Each motor needs one of these at either end of its stator, so 6,000 a year. It keeps the copper coils off the steel and in their place while they are wound, and stays there for life.

Zero is the end face of the steel stack. The stack has a 46 mm bore for the rotor and twelve teeth, 6 mm wide, at 0, 30, 60 degrees and so on. The slots between them reach out to 35 mm radius and open to the bore through 2.5 mm gaps. Three 2.2 mm holes lie on a 37 mm radius at 90, 210 and 330 degrees. Both ends of the stack look alike.

Every tooth gets 14 turns of 1.12 mm wire. Inside the slots, paper liners 0.25 mm thick keep it off the steel. At the tighter end, the motor case around the part has a 78.6 mm bore, and the next housing is 12 mm away from the stack. Expect hot copper, a 48 V supply and a varnish bath. The material must not feed a fire.

The part needs thin, stiff, insulating walls in a complex outline, 6,000 times a year. That points to injection moulding in PBT-GF30, a V0 grade because of the fire demand.

A 1.5 mm plate repeats the stack's teeth and slots, so the wire never bends over a steel edge. Twelve posts, 7 mm wide, stand at the tooth tips and stop the coils from sliding into the bore. A round fence, 1.4 mm thick, stands just outside the slots. Both are 6 mm high and leave 11 mm between them for the wire.

Three 2 mm pegs drop into the stack's holes. Their pattern is symmetrical, so one mould serves both ends.

The mould parts on the face that meets the stack, and posts and fence have 1.5 degrees of draft. The rim is 78 mm across, only 0.3 mm clear of the case. I therefore gate on a flat cut 1 mm into it, where the stub stays clear.

CAD program (CadQuery, mm):

```python
"""End insulator."""

from math import asin, cos, degrees, radians, sin, tan
import cadquery as cq

STATOR_BORE_D = 46
SLOTS = 12
YOKE_R, TOOTH_W, TOOTH_TIP, SLOT_GAP = 35, 6, 1.8, 2.5
PEG_R = 37
PEG_D = 2
PEG_L = 2
PEGS = 3
INSULATOR_D, INSULATOR_T, FENCE_H, FENCE_T, POST_W, DRAFT = 78, 1.5, 6, 1.4, 7, 1.5
GATE_AT = INSULATOR_D / 2 - 1  # a flat on the insulator's rim, away from the pegs, keeps the gate's vestige clear of the case


def polar(r, angle):
    return r * cos(radians(angle)), r * sin(radians(angle))


def spaced(count, first=0):
    return [first + 360 * k / count for k in range(count)]


PEG_POINTS = [polar(PEG_R, a) for a in spaced(PEGS, 90)]


def stator_slot(height):
    """One slot about +x, open to the bore."""
    inner_r = STATOR_BORE_D / 2 + TOOTH_TIP
    # half angles of the slot between the parallel-sided teeth
    inner_a, outer_a = [180 / SLOTS - degrees(asin(TOOTH_W / 2 / r)) for r in (inner_r, YOKE_R)]
    mouth = (
        cq.Workplane("XY")
        .center(STATOR_BORE_D / 2 + 1, 0)
        .rect(4, SLOT_GAP)
        .extrude(height)
    )
    return (
        cq.Workplane("XY")
        .moveTo(*polar(inner_r, -inner_a))
        .threePointArc((inner_r, 0), polar(inner_r, inner_a))
        .lineTo(*polar(YOKE_R, outer_a))
        .threePointArc((YOKE_R, 0), polar(YOKE_R, -outer_a))
        .close()
        .extrude(height)
        .edges("|Z")
        .fillet(0.8)
        .union(mouth)
    )


lean = FENCE_H * tan(radians(DRAFT))
fence_r, top = YOKE_R + 0.5, INSULATOR_T + FENCE_H

insulator = cq.Workplane("XY").circle(INSULATOR_D / 2).circle(STATOR_BORE_D / 2).extrude(INSULATOR_T)
slot = stator_slot(INSULATOR_T)
for angle in spaced(SLOTS, 180 / SLOTS):
    insulator = insulator.cut(slot.rotate((0, 0, 0), (0, 0, 1), angle))

gate_flat = (
    cq.Workplane("XY")
    .center(0, -GATE_AT - INSULATOR_D / 2)
    .rect(INSULATOR_D, INSULATOR_D)
    .extrude(INSULATOR_T)
)
fence = (
    cq.Workplane("XZ")
    .polyline([
        (fence_r, INSULATOR_T),
        (fence_r + FENCE_T, INSULATOR_T),
        (fence_r + FENCE_T - lean, top),
        (fence_r + lean, top),
    ])
    .close()
    .revolve(360, (0, 0), (0, 1))
)
posts = (
    cq.Workplane("XY", origin=(0, 0, INSULATOR_T))
    .polarArray(STATOR_BORE_D / 2 + 0.1 + FENCE_T / 2, 0, 360, SLOTS)
    .rect(FENCE_T, POST_W)
    .extrude(FENCE_H, taper=DRAFT)
)
pegs = cq.Workplane("XY").pushPoints(PEG_POINTS).circle(PEG_D / 2).extrude(-PEG_L)

result = insulator.cut(gate_flat).union(fence).union(posts).union(pegs)
```
